Twenty times a year we join a robot's forearm, a steel pipe of 88.9 × 4 mm, to the turning disc at its elbow. From the disc's face and axis: a spigot of 81.9 mm stands 3 mm out, twelve M5 screws come through from behind on a 102 mm circle starting at 0 degrees, and a 6 mm dowel stands out a little over 4 mm at radius 60 mm and 15 degrees. A fixed bearing race lies under the part's rim, 1 mm below the disc's face; its eight M6 screws, with 10 mm heads on a 164 mm circle from 22.5 degrees, are put in after the forearm is on. A 6 mm gauge pin must pass at radius 77 mm and −90 degrees. Cables run through the middle. Expect up to 1,590 N m of bending and 100 N m of twist.

The weld to the pipe sees every change of load, so I don't want a fillet at the foot of a flat plate. The flange has a turned neck, 10 mm high, that meets the pipe end to end. A 3.5 mm bevel lets the weld go right through, and a backing spigot of 80.7 mm centres the pipe and supports the root.

It is S235, 184 mm across and 8 mm thick. The M5 threads run through the full 8 mm. The worst screw load is 4 × 1,590 / (12 × 0.102) = 5.2 kN, so they should be high-strength screws.

A recess of 82 mm, 3.5 mm deep, takes the spigot and leaves 0.5 mm under it. Eight 11 mm holes let the race's screws pass, heads and all, with the forearm already in place. The dowel's hole is blind, 5.5 mm deep, and the gauge hole goes through. The 76 mm bore is left open for cables.

The model, in build123d:

```python
"""Forearm flange."""

import math
from collections import namedtuple
from build123d import *

SINK = {3: 6.5, 4: 7.6, 5: 9.5, 6: 11, 8: 14, 10: 17.5}
POINT = 140  # drill point
GAP = 0.1  # play all round between backing spigot and pipe
LEAD_IN = 0.5
DOWEL_D = 6
DOWEL_DEEP = 5.5
ZERO_OUT = 6.5
Bolts = namedtuple("Bolts", "pcd n m start", defaults=[0])
Ring = namedtuple("Ring", "od race bore high low top outer inner zero", defaults=[None])
ROLL_RING = Ring(184, 141, 84, 22, 3, 17, Bolts(164, 8, 6, 22.5), Bolts(102, 12, 5), -90)
SPIGOT_H = 3  # height of the disc's spigot, which enters the recess
PIPE_D = 88.9
FOREARM_T = 4
ROLL_SPIGOT = 82
ROLL_DOWEL = Bolts(120, 1, DOWEL_D, 15)
FOREARM_FLANGE_T, FOREARM_BORE = 8, 76
NECK_H, NECK_ROOT, FOREARM_BEVEL, BACKING_H = 10, 2.5, 3.5, 4  # welding neck: the tube is butt-welded right through, onto a backing spigot
END_GAP = 0.5
UP = (Align.CENTER, Align.CENTER, Align.MIN)
FLIP = Rot(180, 0, 0)


def sin(degrees):
    return math.sin(math.radians(degrees))


def cos(degrees):
    return math.cos(math.radians(degrees))


def polar(radius, degrees):
    return Vector(radius * cos(degrees), radius * sin(degrees))


def spots(bolts):
    return [tuple(polar(bolts.pcd / 2, bolts.start + 360 * k / bolts.n))[:2] for k in range(bolts.n)]


def chamfered(profile):
    """A half section (diameter, z) as (radius, z); a third number chamfers that corner."""
    corners, out = [Vector(p[0] / 2, p[1]) for p in profile], []
    for k, p in enumerate(profile):
        here, near = corners[k], (corners[k - 1], corners[(k + 1) % len(corners)])
        out += [here + (n - here).normalized() * p[2] for n in near] if len(p) > 2 else [here]
    return [(v.X, v.Y) for v in out]


def section(profile):
    with BuildSketch(Plane.XZ) as half:
        Polygon(*chamfered(profile), align=None)
    return half.sketch


def rounds(at, d, z0, z1, mode=Mode.SUBTRACT):
    """Holes (or pins) between two levels."""
    with Locations(*[(x, y, min(z0, z1)) for x, y in at]):
        Cylinder(d / 2, abs(z1 - z0), align=UP, mode=mode)


def drilled(at, d, face, depth):
    """Blind holes with the drill's point; a negative depth goes down from the face."""
    rounds(at, d, face, face + depth)
    with Locations(*[Pos(x, y, face + depth) * (FLIP if depth < 0 else Rot()) for x, y in at]):
        Cone(d / 2, 0, d / 2 * cos(POINT / 2) / sin(POINT / 2), align=UP, mode=Mode.SUBTRACT)


def dowel_holes(at, face, way):
    drilled(at, DOWEL_D, face, way * DOWEL_DEEP)


def zero_spot(ring):
    return spots(Bolts(ring.race + 2 * ZERO_OUT, 1, DOWEL_D, ring.zero))


NECK_TOP, BACKING_D, FOREARM_RECESS = FOREARM_FLANGE_T + NECK_H, PIPE_D - 2 * FOREARM_T - 2 * GAP, SPIGOT_H + END_GAP
FOREARM_FLANGE = [
    (FOREARM_BORE, FOREARM_RECESS), (ROLL_SPIGOT, FOREARM_RECESS), (ROLL_SPIGOT, 0, LEAD_IN), (ROLL_RING.od, 0, LEAD_IN), (ROLL_RING.od, FOREARM_FLANGE_T, LEAD_IN),
    (PIPE_D, FOREARM_FLANGE_T, NECK_ROOT), (PIPE_D, NECK_TOP, FOREARM_BEVEL), (BACKING_D, NECK_TOP), (BACKING_D, NECK_TOP + BACKING_H, LEAD_IN), (FOREARM_BORE, NECK_TOP + BACKING_H, LEAD_IN),
]

with BuildPart() as flange:
    revolve(section(FOREARM_FLANGE), Axis.Z)
    rounds(spots(ROLL_RING.inner), ROLL_RING.inner.m, 0, FOREARM_FLANGE_T)  # its screws come from behind
    rounds(spots(ROLL_RING.outer), SINK[ROLL_RING.outer.m], 0, FOREARM_FLANGE_T)
    dowel_holes(spots(ROLL_DOWEL), 0, 1)
    rounds(zero_spot(ROLL_RING), DOWEL_D, 0, FOREARM_FLANGE_T)

result = flange.part
```
